- Part of a welded aluminium truss that carries rotors: it links two arms near their tips so that they cannot sway.
- The arms are 25 mm square tubes at a right angle to each other. Extended, their facing sides meet at a corner, which is the datum.
- The link's centre line meets each facing side 522.5 mm from that corner, at 45°, level with the arms' centre lines.
- At mid-length, an upright 6 mm rod to another deck is welded on. It pushes or pulls with about 100 N at full thrust.
- Vibration at 70 to 87 Hz from the rotors.
- Yearly need: 24.

The rod's pull is the main load that bends this member. Over a centre length of 739 mm, 100 N at the middle gives at most 18.5 N m. An 18 × 1.5 round tube has a section modulus of 296 mm³, so the stress is 62 MPa even if the ends gave no help. 6061 beside a weld yields at about 110 MPa.

Each end is one 45° saw cut, which lands flat on the side of the square arm. An 18 mm tube also leaves 3.5 mm of the arm's face above and below for the weld.

I leave the middle undrilled. The rod can be welded to the flank at mid-height, where upright bending causes no stress. A hole through top and bottom would sit where the stress is highest.

The only hole is a 3 mm vent near one end, because welding closes the tube.

CAD program (build123d, mm):

```python
"""Corner tie. The origin is at mid-length on the tube's axis, with x along the tube and z up; the corner where the arms' facing sides meet is at (0, 369.5, 0)."""

import math
from typing import NamedTuple
from build123d import *

HALF = 400  # from the truss's centre square across to an arm's centre line
TIE_TUBE = (18, 1.5)
BOX, BOX_RADIUS = 25, 1
VENT, VENT_FROM_END = 3, 70  # lets the air out of a tube that is welded shut
PITCH = {4: 0.7, 5: 0.8, 6: 1, 8: 1.25}
CORNER_TIE_AT = 935  # from the truss's centre, measured along an arm, to where the tie meets its side
LOW = (Align.CENTER, Align.CENTER, Align.MIN)


def sin(degrees):
    return math.sin(math.radians(degrees))


def cos(degrees):
    return math.cos(math.radians(degrees))


class Bore(NamedTuple):
    """A drilled hole or a hole-saw notch."""

    at: tuple
    along: tuple
    d: float
    depth: float
    finish: str = "drill"


class Tube(NamedTuple):
    """A line of the cut list: stock along x, sawn at start and end, then bored."""

    size: tuple
    start: float
    end: float
    bores: tuple = ()
    mitres: tuple = (0, 0)
    square: bool = False


def vent(x, size):
    return Bore((x, 0, -size[0] / 2), (0, 0, 1), VENT, size[1] + VENT)


def rim_tie(half, mitre=0):
    return Tube(TIE_TUBE, -half, half, (vent(half - VENT_FROM_END, TIE_TUBE),), (mitre, -mitre))


CORNER_TIE = rim_tie((CORNER_TIE_AT - HALF - BOX / 2) * cos(45), 45)


def tap_drill_depth(bore):
    return bore.depth + 3 * PITCH[bore.d]


def cut_bores(bores):
    """Takes the bores out of the part that is being built."""
    for bore in bores:
        with Locations(Plane(bore.at, z_dir=bore.along)):
            Cylinder(bore.d / 2, bore.depth, align=LOW, mode=Mode.SUBTRACT)
            if bore.finish == "tap":
                Cylinder((bore.d - PITCH[bore.d]) / 2, tap_drill_depth(bore), align=LOW, mode=Mode.SUBTRACT)


tube = CORNER_TIE

d, wall = tube.size
with BuildPart() as part:
    with BuildSketch(Plane.YZ.offset(tube.start - d)):
        if tube.square:
            RectangleRounded(d, d, BOX_RADIUS)
            Rectangle(d - 2 * wall, d - 2 * wall, mode=Mode.SUBTRACT)
        else:
            Circle(d / 2)
            if wall:
                Circle(d / 2 - wall, mode=Mode.SUBTRACT)
    extrude(amount=tube.end - tube.start + 2 * d)
    for x, mitre, keep in zip((tube.start, tube.end), tube.mitres, (Keep.TOP, Keep.BOTTOM)):
        split(bisect_by=Plane((x, 0, 0), z_dir=(cos(mitre), -sin(mitre), 0)), keep=keep)
    cut_bores(tube.bores)

result = part.part
```
